The tail wheel of a cargo drone rolls in a fixed fork; it doesn't swivel.

Datum: wheel axis; z up, x along the axle.

- Wheel: 100 mm in diameter, 32 mm wide, hub 34 mm long, bore 10 mm.
- Axle: shoulder screw, shoulder 10 × 40 mm, thread M8 × 13, with a lock nut.
- Above is a post, 22.2 mm in x and 38.1 in y, whose flat end is at z 61. It has two M6 threads at y ±12.
- Standing load 765 N, three times that in a hard landing.
- Crews turn the loaded aircraft by hand, which scrubs the tyre sideways with about 610 N at the ground.
- Grit, rain, −20 to +45 °C.
- 200 a year.

Sideways scrubbing loads the fork harder than a landing straight down. Each cheek takes about half of 610 N over 56 mm, which is 17 N m. The tipping couple and the weight add about 10 N m at the post's edge. On a 50.8 × 5 mm strip (212 mm³) that is 129 MPa, against 240 for 6061-T6.

Strip of that temper would crack at a 6 mm inside radius, so the fork is bent annealed, then solution-treated, quenched and aged to T6. Ageing alone would leave it soft, and it would yield at about 55 MPa. It is one U with no welds to soften it.

The cheeks stand 34.8 mm apart, 0.8 mm more than the hub, and the crown clears the tyre by 6 mm. One cheek is bored 10.3 mm for the shoulder and the other 8.3 mm for the thread. The shoulder therefore stops against the far cheek, and tightening the nut can't pinch the wheel. Two 6.6 mm holes take the post's screws.

The part in build123d (millimetres):

```python
"""Tail fork."""

from build123d import *

SIDES = (1, -1)  # the post's two screws, either side of the axle along y
TAIL_WHEEL_D = 100
TAIL_FORK_GAP = 34.8
FORK_ROOM = 6
FORK_SCREW_Y = 12
AXLE_D = 10
FORK_T, FORK_W, FORK_RADIUS, FORK_TOE = 5, 50.8, 6, 13
ACROSS = Plane.XZ  # x and z, as seen from the nose
FAR = 2000


def drill(d, points, plane=Plane.XY, depth=None):
    """Holes square to a plane: through all, or so deep under it."""
    with BuildSketch(plane) as holes:
        with Locations(*points):
            Circle(d / 2)
    extrude(holes.sketch, amount=depth or FAR, dir=-plane.z_dir, both=not depth, mode=Mode.SUBTRACT)


wheel_d = TAIL_WHEEL_D
gap = TAIL_FORK_GAP
screw_hole = 6.6

top, half = wheel_d / 2 + FORK_ROOM, gap / 2
with BuildPart() as yoke:
    with BuildSketch(ACROSS):
        for grow, mode in ((FORK_T, Mode.ADD), (0, Mode.SUBTRACT)):
            RectangleRounded(gap + 2 * grow, 2 * (top + grow), FORK_RADIUS + grow, mode=mode)
    extrude(amount=FORK_W / 2, both=True)
    split(bisect_by=Plane.XY.offset(-FORK_TOE))
    drill(8.3, [(0, 0)], Plane.YZ)
    drill(AXLE_D + 0.3, [(0, 0)], Plane.YZ.offset(2 * half), 2 * half)
    drill(screw_hole, [(0, side * FORK_SCREW_Y) for side in SIDES])

result = yoke.part
```
